Adjustable end stops for an air slide sit on a block across the barrel, one at each end; 6,000 a year. Heights are from the barrel's shoulders, widths from its centreline.

- Barrel: shoulders 21 to 26 mm out, then a roof rising inwards at 15° to 4.2 mm. The end cover stands behind the block.
- Shock absorber, M8 x 1: 20.5 mm to the left, 7 mm up. Stop bolt, M5 x 25: 20.5 mm to the right, 7 mm up. Both point along the barrel and adjust by 10 mm.
- Clamping jaws hang below both sides on two M4 cap screws each, 29.5 mm out, 9 mm apart. They press up against the block at shoulder height, out to 35 mm.
- Two rubber pads, 4 mm across and 3.3 mm long, stand on the roof under the absorber, in line with the screws, and must lock its thread.
- Blow: 310 N mean along the barrel.
- Tooling passes over at 12 mm.

The cross-section does most of the work, so the block is an aluminium 6063-T6 profile, milled to 19.5 mm long, drilled and anodised. It is 70 mm wide, to cover the jaws, and its top is at 11.8 mm, just under the passing tooling.

The underside rests on the shoulders only. Over the roof it stays about 0.2 mm clear, so the clamp force goes where the jaws pull.

The stop bolt's thread runs the full 19.5 mm. With the bolt 10 mm further in from a start 1 mm deep, 8.5 mm stays engaged.

Cap-screw heads are sunk 4.2 mm, below the top. Two 4.4 mm holes, square to the roof, open into the absorber's thread. Between roof and thread there is 2.6 mm for a 3.3 mm pad, so tightening the clamp squeezes the pads by a fifth and locks the absorber.

The weak spot is the 0.8 mm of metal above the absorber's thread. Two shallow grooves run along the top.

The model, in FreeCAD:

```python
"""Bridge: the block across the barrel. Here z = 0 is the barrel's underside, 20 mm below its shoulders."""

import FreeCAD as App
import Part
from FreeCAD import Vector
from math import radians, tan

SIDES = (-1, 1)
EDGE_R = 0.4  # corners of the extrusions
HEAD_SEAT_D, HEAD_SEAT = 8, 4.2  # counterbore for ISO 4762 M4
SHOULDER_X, SHOULDER_Z, CREST_X, ROOF_ANGLE = 21, 20, 5.3, 15
GROOVE_W = 6.2
GROOVE_DEPTH = 0.5
STOP_X = 20.5
STOP_Z = 27
BRIDGE_L, BRIDGE_W, BRIDGE_H, BRIDGE_GROOVE_X = 19.5, 70, 31.8, 12
CLAMP_X, CLAMP_PITCH = 29.5, 9
BOLT_D = 5
ABSORBER_D = 8
LOCK_SEAT_D = 4.4
UP = Vector(0, 0, 1)
DOWN = Vector(0, 0, -1)
BACK = Vector(0, 1, 0)
CLAMP_YS = [BRIDGE_L / 2 + s * CLAMP_PITCH / 2 for s in SIDES]
LOCK_WAY = App.Rotation(BACK, -ROOF_ANGLE).multVec(UP)  # square to the roof
LOCK_REACH = Vector(SHOULDER_X - STOP_X, 0, STOP_Z - SHOULDER_Z).dot(LOCK_WAY)  # from the roof to the absorber's axis
LOCK_FEET = [Vector(-STOP_X, y, STOP_Z) - LOCK_WAY * LOCK_REACH for y in CLAMP_YS]
# at, along, d, depth, tap, thread, sink, point
BRIDGE_HOLES = {
    "screw holes": ([Vector(s * CLAMP_X, y, BRIDGE_H) for s in SIDES for y in CLAMP_YS], DOWN, 4.5, 12),
    "screw seats": ([Vector(s * CLAMP_X, y, BRIDGE_H) for s in SIDES for y in CLAMP_YS], DOWN, HEAD_SEAT_D, HEAD_SEAT, 0, 0, 0, 180),
    "absorber thread": ([Vector(-STOP_X, 0, STOP_Z)], BACK, 7, BRIDGE_L + 4, ABSORBER_D, BRIDGE_L + 2, 8.4),  # M8 x 1
    "stop bolt thread": ([Vector(STOP_X, 0, STOP_Z)], BACK, 4.2, BRIDGE_L + 4, BOLT_D, BRIDGE_L + 2, 6.5),
    "pad seats": (LOCK_FEET, LOCK_WAY, LOCK_SEAT_D, 4),
}


def profile(points):
    """The face inside a row of (x, z) points, at y = 0."""
    corners = [Vector(x, 0, z) for x, z in points]
    return Part.Face(Part.makePolygon(corners + corners[:1]))


def drilled(at, along, d, depth, tap=0, thread=0, sink=0, point=118):
    """What the drill, tap and countersink of a row of holes take away."""
    r, major = d / 2, (tap or d) / 2
    wall = [(sink / 2, 0), (major, sink / 2 - major)] if sink else [(major, 0)]
    depth = max(depth, thread + 0.1)
    wall += [(major, thread), (r, thread)] if tap else []
    section = profile([(0, 0), *wall, (r, depth), (0, depth + r / tan(radians(point / 2)))])
    hole = section.revolve(Vector(0, 0, 0), UP, 360)
    turn = App.Rotation(UP, along)
    return [hole.transformed(App.Placement(p, turn).toMatrix()) for p in at]


def roof(x, shoulder=SHOULDER_Z):
    """The point of the sloping roof at x."""
    return x, shoulder + (SHOULDER_X - x) * tan(radians(ROOF_ANGLE))


def both_sides(half):
    return half + [(-x, z) for x, z in reversed(half)]


def top_groove(x, top):
    a, b = GROOVE_W / 2, GROOVE_W / 2 - GROOVE_DEPTH
    return [(x + a, top), (x + b, top - GROOVE_DEPTH), (x - b, top - GROOVE_DEPTH), (x - a, top)]


def bridge_section():
    half = [roof(CREST_X, SHOULDER_Z + 0.2), (SHOULDER_X + 0.75, SHOULDER_Z), (BRIDGE_W / 2, SHOULDER_Z), (BRIDGE_W / 2, BRIDGE_H)]
    return profile(both_sides(half + top_groove(BRIDGE_GROOVE_X, BRIDGE_H)))


bridge = bridge_section().extrude(BACK * BRIDGE_L)
corners = [e for e in bridge.Edges if abs(e.CenterOfMass.x) > CLAMP_X and e.BoundBox.YLength > BRIDGE_L / 2]
bridge = bridge.makeFillet(EDGE_R, corners)
for holes in BRIDGE_HOLES.values():
    for hole in drilled(*holes):
        bridge = bridge.cut(hole)

result = bridge
Part.show(result)
```
